Design the end bracket that joins a rack's blank cover to the front post. The same piece must serve either end. Datum: the cover's end, at mid-height, on its front plane.

1. Cover: a steel channel 1.2 mm thick and 44 mm high, open to the rear. Its back is flat over 40.28 mm between the bends. Two 4.18 mm holes lie 6 mm inward, 10 mm above and below the datum.
2. M4 x 6 screws come through these holes from the front, at 1.2 N m. The customer has one screwdriver and no loose nuts.
3. Post: its front face begins 5 mm outward. M6 screws stand 12.5 mm outward, ± 0.8 mm, and 15.875 mm above and below.
4. The front is flush with the cover within 0.3 mm, level with its edges, and ends 21.3 to 21.7 mm outward.
5. Load: 25 N rearward from the cover, and 1 N m of bending.
6. The screws must be earthed to the post through the bracket.
7. Dry indoor air, matt black front, 100,000 a year.

The bracket has to lie behind the cover at one end and level with it at the other, so it is a stepped strip of 1.5 mm DC01 steel, stamped in a progressive die. Two 50° bends of 0.75 mm inside radius set the tongue back 1.2 mm. The pad is flat from 2.4 mm outward, before the post begins.

The tongue is 40 mm high; with 0.06 mm of black powder a side it still fits the cover's 40.28 mm flat. Plain sheet would hold two turns of M4, so collars drawn 1 mm rearward deepen the hole to 2.5 mm. Its mouth is rounded by 0.5 mm, which leaves 2 mm of full thread, nearly three turns. Across the slots, its weakest section, 1 N m gives 1,000 / (31 × 1.5² / 6) = 86 MPa, below the steel's lowest yield of 140 MPa.

The slots are punched 9.42 x 6.42 mm and keep 9.3 x 6.3 mm once coated, enough for the M6 screws' scatter. Threads and pad back stay bare for the earth path. Symmetry about mid-height lets half a turn suit the other end.

The part in OpenSCAD (millimetres):

```openscad
// Ear. Slotted pad with its face on y = 0, and a set-back tongue with two tapped collars.

$fn = 96;

WIDTH = 483;
HEIGHT = 44;
SLOT_SPAN = 465;
SLOT_PITCH = 31.75;
SLOT_L = 9.3;
SLOT_W = 6.3;
COAT = 0.06;
STEEL_H = HEIGHT - 2 * COAT;
PUNCHED_L = SLOT_L + 2 * COAT;
PUNCHED_W = SLOT_W + 2 * COAT;
PANEL_L = 440;
PANEL_T = 1.2;
SCREW_INSET = 6;
SCREW_PITCH = 20;
EAR_T = 1.5;
EAR_REACH = (WIDTH - PANEL_L) / 2;
SLOT_X = (SLOT_SPAN - PANEL_L) / 2;
PAD_CORNER_R = 3;
SHOULDER_R = 0.75;
SHOULDER_ANGLE = 10;  // how far the pad's full height runs into the joggle's bend
TONGUE_H = 40;
TONGUE_L = 14;  // lap behind the panel
TONGUE_CORNER_R = 2;
THREAD_D = 4;  // ISO metric M4 x 0.7
COLLAR_D = THREAD_D + EAR_T;
COLLAR_H = 1;  // as high as the hole's metal gives
COLLAR_R = 0.5;  // at its root and its drawn-in mouth
JOGGLE_R = EAR_T / 2;
JOGGLE_ANGLE = 50;
JOGGLE_X = JOGGLE_R * tan(JOGGLE_ANGLE / 2);  // foot of the step: its bend begins at the panel's end
JOGGLE_RUN = PANEL_T / tan(JOGGLE_ANGLE);
PAD_X = JOGGLE_X + JOGGLE_RUN + (JOGGLE_R + EAR_T) * tan(JOGGLE_ANGLE / 2);  // where the pad is flat
EPS = 0.01;

// Axes of the two bends
foot_axis = [0, PANEL_T - JOGGLE_R];
crest_axis = [PAD_X, JOGGLE_R + EAR_T];

function arc(c, r, from, to, n = 24) =
    [for (i = [0:n]) let (a = from + (to - from) * i / n) c + r * [cos(a), sin(a)]];

// Joggled strip
module strip() {
    linear_extrude(HEIGHT, center = true)
        polygon(concat(
            [[-TONGUE_L, PANEL_T]],
            arc(foot_axis, JOGGLE_R, 90, 90 - JOGGLE_ANGLE),
            arc(crest_axis, JOGGLE_R + EAR_T, 270 - JOGGLE_ANGLE, 270),
            [[EAR_REACH, 0], [EAR_REACH, EAR_T]],
            arc(crest_axis, JOGGLE_R, 270, 270 - JOGGLE_ANGLE),
            arc(foot_axis, JOGGLE_R + EAR_T, 90 - JOGGLE_ANGLE, 90),
            [[-TONGUE_L, PANEL_T + EAR_T]]
        ));
}

// Outline: the tongue is narrowed to lie between the panel's bends
module outline() {
    offset(r = -SHOULDER_R) offset(r = 2 * SHOULDER_R) offset(delta = -SHOULDER_R)
        polygon([
            [-2 * TONGUE_L, -TONGUE_H / 2], [0, -TONGUE_H / 2], [0, -STEEL_H / 2],
            [2 * EAR_REACH, -STEEL_H / 2], [2 * EAR_REACH, STEEL_H / 2],
            [0, STEEL_H / 2], [0, TONGUE_H / 2], [-2 * TONGUE_L, TONGUE_H / 2],
        ]);
}

// Waste outside the rounded corners at [x, +-z]
module corners(x, z, r) {
    for (side = [0, 1])
        mirror([0, 0, side])
            translate([x - r, 0, z - r])
                rotate([90, 0, 0])
                    linear_extrude(2 * (PANEL_T + EAR_T + EPS), center = true)
                        difference() {
                            square(r + EPS);
                            circle(r);
                        }
}

module slot() {
    rotate([-90, 0, 0])
        translate([0, 0, -EPS])
            linear_extrude(EAR_T + 2 * EPS)
                hull()
                    for (side = [-1, 1])
                        translate([side * (PUNCHED_L - PUNCHED_W) / 2, 0])
                            circle(d = PUNCHED_W);
}

// Round bar along +y that flares out by COLLAR_R at y = 0
module flared(d, h) {
    rotate([-90, 0, 0])
        rotate_extrude()
            polygon(concat(
                [[0, -EPS], [d / 2 + COLLAR_R, -EPS]],
                arc([d / 2 + COLLAR_R, COLLAR_R], COLLAR_R, 270, 180),
                [[d / 2, h], [0, h]]
            ));
}

module screws(y) {
    for (side = [-1, 1])
        translate([-SCREW_INSET, y, side * SCREW_PITCH / 2])
            children();
}

module ear() {
    difference() {
        union() {
            intersection() {
                strip();
                translate([PAD_X, JOGGLE_R + EAR_T, 0])  // through the axis of the pad's bend
                    rotate([90, 0, -SHOULDER_ANGLE])
                        linear_extrude(2 * EAR_REACH, center = true)
                            outline();
            }

            // Extruded collars, tapped M4
            screws(PANEL_T + EAR_T) flared(COLLAR_D, COLLAR_H);
        }

        corners(EAR_REACH, STEEL_H / 2, PAD_CORNER_R);
        mirror([1, 0, 0]) corners(TONGUE_L, TONGUE_H / 2, TONGUE_CORNER_R);

        // Rack slots
        for (side = [-1, 1])
            translate([SLOT_X, 0, side * SLOT_PITCH / 2])
                slot();

        // Threaded holes
        screws(PANEL_T) flared(THREAD_D, EAR_T + COLLAR_H + EPS);
    }
}

ear();
```
